Two batteries stand one above the other under the front hood of a lifting cart. Please design what holds up the upper one; we need 100 a year.

Each battery is 485 wide, 172 deep and 240 mm high and weighs 45 kg. Datum is the deck's top face and the front of the bulkhead behind the batteries. Both batteries stand against the bulkhead, centred. The lower one rests on the deck, and its terminals rise 22 mm above it. The upper one's base must be 290 mm above the deck.

The deck has M6 threads 25 and 187 mm ahead of the bulkhead, 277 mm either side of centre. A strap over the upper battery needs an M6 bolt 194 mm ahead of the bulkhead, on the centre line. The lower battery must come out forward. The cart rolls over sills and joints.

A table bent from one strip leaves the front open, so the lower battery slides out under it once its strap is off. Four bends make two feet, two legs and the top.

The legs stand 501 mm apart inside, 8 mm clear of the battery on each side. The top's underside is 286 mm up, which leaves 24 mm over the terminals for lugs and cables.

Spread over that span, 45 kg gives 441 x 501 / 8 = 28 N m. The top is 206 mm deep, and at 4 mm thick it has 549 mm³, so it sees 50 MPa. A threefold jolt makes 150, still inside S235.

The 44 mm feet turn outward, where a key reaches their screws. All holes are 7 mm for M6, which takes up the bending tolerance. The top reaches 37 mm past the battery's front for the strap's bolt. Laser cutting and a press brake need no tooling, and powder coat protects it.

The model, in build123d:

```python
"""Battery shelf. z = 0 is the deck's top face; x points rearward, and the bulkhead's front lies at x = 837.
LEG_TOP (the deck's top) and BATTERY_SHELF_Z are heights above the floor."""

import math
from build123d import *

LEG_TOP = 255
BODY_FRONT = 837
BATTERY = (172, 485, 240)  # 12 V 150 Ah
BATTERY_SHELF_Z = 545
BATTERY_SHELF_T = 4
BATTERY_SHELF_X = (628, 834)
SHELF_SCREWS = [(x, y) for x in (650, 812) for y in (-277, 277)]
STRAP_FOOT_X = BODY_FRONT - BATTERY[0] - 22
CUT = Mode.SUBTRACT


def sin(degrees):
    return math.sin(math.radians(degrees))


def tan(degrees):
    return math.tan(math.radians(degrees))


def outline(corners):
    """A closed outline through (x, y) corners; a third number is the radius of that corner."""
    runs = []
    for a, b, c in zip(corners[-1:] + corners[:-1], corners, corners[1:] + corners[:1]):
        point, radius = Vector(*b[:2]), b[2] if len(b) > 2 else 0
        back, on = (Vector(*a[:2]) - point).normalized(), (Vector(*c[:2]) - point).normalized()
        half = back.get_angle(on) / 2
        runs.append([point + back * (radius / tan(half)), point + (back + on).normalized() * (radius / sin(half) - radius), point + on * (radius / tan(half))] if radius else [point])
    with BuildSketch() as sketch:
        with BuildLine():
            for run, following in zip(runs, runs[1:] + runs[:1]):
                if len(run) == 3:
                    ThreePointArc(*run)
                if (run[-1] - following[0]).length > 1e-6:
                    Line(run[-1], following[0])
        make_face()
    return sketch.sketch


def folded(line, thickness, radius):
    """The section of bent sheet: one face follows the line, the metal lies on its left, and each bend has that inside radius."""
    ways = [Vector(b[0] - a[0], b[1] - a[1]).normalized() for a, b in zip(line, line[1:])]
    face, back = [], []
    for point, u, v in zip(line, ways[:1] + ways, ways + ways[-1:]):
        left, turn = Vector(-u.Y - v.Y, u.X + v.X) * (thickness / (1 + u.dot(v))), u.cross(v).Z
        face.append((*point, 0 if abs(turn) < 1e-9 else radius + thickness * (turn > 0)))
        back.append((point[0] + left.X, point[1] + left.Y, 0 if abs(turn) < 1e-9 else radius + thickness * (turn < 0)))
    return outline(face + back[::-1])


def holes(places, diameter):
    """A sketch of circles at these places, for the caller to cut as holes."""
    with BuildSketch() as sketch:
        with Locations(*places):
            Circle(diameter / 2)
    return sketch.sketch


half, high, t = BATTERY[1] / 2 + 8, BATTERY_SHELF_Z - LEG_TOP, BATTERY_SHELF_T
with BuildPart() as shelf:
    with BuildSketch(Plane.YZ.offset(BATTERY_SHELF_X[0])):
        add(folded([(-half - 44, 0), (-half, 0), (-half, high - t), (half, high - t), (half, 0), (half + 44, 0)], t, t))
    extrude(amount=BATTERY_SHELF_X[1] - BATTERY_SHELF_X[0])
    with BuildSketch():
        add(holes(SHELF_SCREWS + [(STRAP_FOOT_X, 0)], 7))
    extrude(amount=high, mode=CUT)

result = shelf.part
```
